The glass handler's column has two upright side plates, 92 mm apart, and I'd like you to draw them. Positions are (forward, up) in mm from the floor under the column. Pins of 25 mm pass through both plates: arm (15, 1130), levelling rod (−30, 1280), lift cylinder (15, 910), chassis beam (171.5, 549) and (47, 650). The beam's two holes are finished separately, so their pitch may be half a millimetre out. A 4 mm key sits 16.5 mm below each pin. On the left plate, an M5 screw 65 mm behind and 10 mm above each pin but the arm's holds the chain of that pin's linch pin.

A foot plate lies under the column at height 300, from −36 to 100 forward. Two cabinet rails, 40 mm high, sit against the rear at −115, centred at 705 and 975.

The column bends with 5 kN m below the cylinder pin. The beam's pins load each plate with up to 15 kN. Outdoor use; 120 a year.

Five pins, a foot and two rails have to keep their places in one plane, which suits a single laser-cut plate. I use 8 mm S355.

Pin bearing governs the thickness: 15 kN on 25 × 8 mm is 75 MPa. Bending is milder. Below the cylinder pin the plate is 220 mm wide, so the pair has a section modulus of 129,000 mm³, and 5 kN m makes 39 MPa.

A nose reaches forward to 258 mm, to put metal round the lower beam pin. The rear edge is straight at −115 mm, where the rails seat.

The upper beam pin gets a slot, 26.2 mm long and 25.2 mm high, lying along the line between the two beam pins. It takes up the error in pitch but still carries load across the beam. The other pin holes are reamed in line once the column is welded.

The model, in OpenSCAD:

```openscad
// Column cheek.

$fn = 96;

CHEEK_T = 8;
PIN_D = 25;
PIN_KEY_D = 4;
PIN_KEY_DROP = 16.5;
CHAIN_SCREW_D = 5;
COLUMN_CHAIN = [-65, 10];
SPINE_Z = [85, 205];
KNEE_Y = 710;
SPINE_SLOPE = 39;
SPINE_DEPTH = 143;
SPINE_PIN_RISES = [635, 795];  // up the slope from the knee
SPINE_SLOT = [26.2, 25.2];  // in the column, for the upper pin: it takes up the two weldments' difference in pitch
ARM_PIVOT = [15, 1130];
LEVEL_OFFSET = [-45, 150];  // from each pivot of the arm to that of the levelling rod
CYLINDER_PIVOT = [15, 910];
COLUMN_FOOT_Z = 300;
COLUMN_REAR_Y = -115;
COLUMN_OUTLINE = [
    [0, COLUMN_FOOT_Z], [98, COLUMN_FOOT_Z], [98, 500, 20], [232, 392, 20], [258, 410, 15], [258, 560, 30], [105, 700, 40],
    [105, 1000, 60], [60, 1085, 60], [60, 1265, 60], [30, 1343, 30], [-108, 1343, 30], [-123, 1290, 60], [-123, 1170, 40],
    [-170, 1094, 15], [COLUMN_REAR_Y, 1015, 20], [COLUMN_REAR_Y, 430, 30], [-35, 350, 10], [-35, 335], [0, 335, 8],
];

function polar(r, angle) = r * [cos(angle), sin(angle)];

function turned_by(point, angle) =
    let (c = cos(angle), s = sin(angle))
    [point[0] * c - point[1] * s, point[0] * s + point[1] * c];

// A point of the chassis beam, here called the spine: so far up its slope from the knee where it bends upward, and so far below its top.
function up_spine(rise, below) = [KNEE_Y, SPINE_Z[1]] + turned_by([-rise, -below], -SPINE_SLOPE);

SPINE_PINS = [for (rise = SPINE_PIN_RISES) up_spine(rise, SPINE_DEPTH / 2)];
LEVEL_PIVOT = ARM_PIVOT + LEVEL_OFFSET;
COLUMN_CHAIN_SCREWS = [for (pin = [each SPINE_PINS, CYLINDER_PIVOT, LEVEL_PIVOT]) pin + COLUMN_CHAIN];

function xy(corner) = [corner[0], corner[1]];

// The arc that rounds corner p, between its neighbours a and b.
function corner_arc(a, p, b, radius) =
    let (
        d = (p - a) / norm(p - a),
        e = b - p,
        turn = atan2(cross(d, e), d * e),
        side = sign(turn),
        centre = p - d * radius * tan(abs(turn) / 2) + side * radius * [-d[1], d[0]],
        start = atan2(d[1], d[0]) - side * 90,
        steps = ceil(abs(turn) * $fn / 360)
    )
    [for (k = [0:steps]) centre + polar(radius, start + turn * k / steps)];

// A face through corners [x, y], or [x, y, radius].
module rounded(corners) {
    n = len(corners);
    polygon([
        for (i = [0:n - 1])
            each len(corners[i]) == 3
                ? corner_arc(xy(corners[(i + n - 1) % n]), xy(corners[i]), xy(corners[(i + 1) % n]), corners[i][2])
                : [corners[i]]
    ]);
}

module holes(d, places) {
    for (place = places)
        translate(place) circle(d = d);
}

// Holes for pins, each with one for its spring pin.
module keyed_holes(places) {
    holes(PIN_D, places);
    holes(PIN_KEY_D, [for (place = places) place - [0, PIN_KEY_DROP]]);
}

module slot(size) {
    hull()
        for (side = [-1, 1])
            translate([side * (size[0] - size[1]) / 2, 0]) circle(d = size[1]);
}

module column_cheek() {
    linear_extrude(CHEEK_T)
        difference() {
            rounded(COLUMN_OUTLINE);
            keyed_holes([ARM_PIVOT, CYLINDER_PIVOT, LEVEL_PIVOT, SPINE_PINS[0]]);
            translate(SPINE_PINS[1]) rotate(-SPINE_SLOPE) slot(SPINE_SLOT);
            holes(PIN_KEY_D, [SPINE_PINS[1] - [0, PIN_KEY_DROP]]);
            holes(CHAIN_SCREW_D, COLUMN_CHAIN_SCREWS);
        }
}

column_cheek();
```
